Please design the upper side of an outdoor wall box, 1,270 mm long. It is welded, flush, into a 2 mm steel sheet that forms the back and both ends; the ends' inside faces are 1,266 mm apart, and the corners have a 2 mm inside radius.

Measure forward from the back's rear face and down from the top's outside.
- The door's foam bead, 14 wide with its middle 27 down, presses on this piece at 274 forward.
- Two latch cams bear on a rear face at 252 forward, from 22 to 31 down, with 160 N each.
- The clear opening begins 35 down. The end sheets carry the same planes round the corners.
- Two M10 eye bolts, 609 either side of the middle and 232 forward, lift 115 kg. Their blind nuts are welded on inside.

Rain from the top must be led round the opening. We need 800 a year.

One folded sheet can give the cams their face, the bead its face and the rain its gutter. I use 2 mm DC01, which matches the sheet it is welded to, laser-cut, bent three times and powder coated after welding.

The wall turns down at the front as a flange, whose rear face lies at 252 mm for the cams. At 35 mm down it turns forward as a neck, and at 274 mm it turns up again as a 13 mm lip. Between flange and lip is a gutter 18 mm wide, open at the top, that carries drips to the ends.

With 2 mm inside radii, the lip stays flat from 22 to 31 mm down, so the middle of the bead, at 27, lies on flat metal. The lip's ends are mitred at 45° for the corner welds. The plate's rear corners are rounded to 2 mm to sit in the sheet's bends.

With upright slings, each eye pulls 115 × 9.81 / 2 = 564 N through an 11 mm hole, close to both flange and end wall, which stiffen the sheet there. Slings at 45° to a single hook would pull 564 / cos 45° = 798 N and lever the eyes over in the 2 mm sheet, so lift the box from a beam, with the slings 1,218 mm apart.

CAD program (CadQuery, mm):

```python
"""Top wall. With a hole for each eye bolt."""

import cadquery as cq

LENGTH = 1270
DEPTH = 254
SHEET = 2
BEND_R = 2  # inside radius of the folds of body and door
FOLD = BEND_R + SHEET
FLANGE = 35  # from a wall's outside to the opening
NECK = 20  # the lip stands this far in front of the flange
LIP = 13  # the sealing face, turned outward over the gutter
LIFT_Z = DEPTH - 22  # two eye bolts DIN 580 M10 stand in the top's front corners, where end wall and flange stiffen it
FOOT_X = LENGTH / 2 - 26
M10_CLEAR = 11
GASKET_SHUT = 6
DOOR_Z = DEPTH + NECK + GASKET_SHUT + SHEET  # the door's outer face when shut


def row(count, pitch):
    return [(i - (count - 1) / 2) * pitch for i in range(count)]


LIFT_POINTS = [(x, LIFT_Z) for x in row(2, 2 * FOOT_X)]


def gutter_lip(length):
    """A wall's front edge along x, folded inward (+y), forward and outward again; its ends are mitred for the corner welds."""
    front = DEPTH + NECK
    mitre = (
        cq.Workplane("XY")
        .polyline([
            (-length / 2, 0),
            (length / 2, 0),
            (length / 2 - 2 * FLANGE, 2 * FLANGE),
            (-length / 2 + 2 * FLANGE, 2 * FLANGE),
        ])
        .close()
        .extrude(DOOR_Z)
    )
    # a block that the sheet is folded around
    former = (
        cq.Workplane("YZ")
        .moveTo(SHEET, DEPTH - 2 * FOLD)
        .lineTo(SHEET, DEPTH - FOLD)
        .tangentArcPoint((FOLD, DEPTH - SHEET), relative=False)
        .lineTo(FLANGE - FOLD, DEPTH - SHEET)
        .tangentArcPoint((FLANGE, DEPTH - SHEET + FOLD), relative=False)
        .lineTo(FLANGE, front - FOLD)
        .tangentArcPoint((FLANGE - FOLD, front), relative=False)
        .lineTo(FLANGE - LIP, front)
        .lineTo(FLANGE - LIP, front + FOLD)
        .lineTo(FLANGE + FOLD, front + FOLD)
        .lineTo(FLANGE + FOLD, DEPTH - 2 * FOLD)
        .close()
        .extrude(length / 2, both=True)
        .intersect(mitre)
    )
    skin = former.faces(
        cq.selectors.BoxSelector(
            (-length, SHEET - 1, DEPTH - FOLD - 1),
            (length, FLANGE + 1, front + 1),
            boundingbox=True,
        )
    )
    pieces = [cq.Solid.makeSolid(face.thicken(SHEET).Shells()[0]) for face in skin.vals()]
    return cq.Workplane("XY").newObject(pieces).combine()


def wall_blank():
    """The top wall before its holes are cut. Its outside lies on y = 0, with y down and z forward from the back's rear face; it sits flush inside the sheet of back and ends."""
    lip = gutter_lip(LENGTH)
    return (
        cq.Workplane("XY")
        .box(LENGTH - 2 * SHEET, SHEET, DEPTH - FOLD - SHEET, centered=(True, False, False))
        .translate((0, 0, SHEET))
        .edges("|Y and <Z")
        .fillet(BEND_R)
        .union(lip)
    )


plain = wall_blank()
lift_holes = cq.Workplane("XZ").pushPoints(LIFT_POINTS).circle(M10_CLEAR / 2).extrude(-SHEET)

result = plain.cut(lift_holes)
```
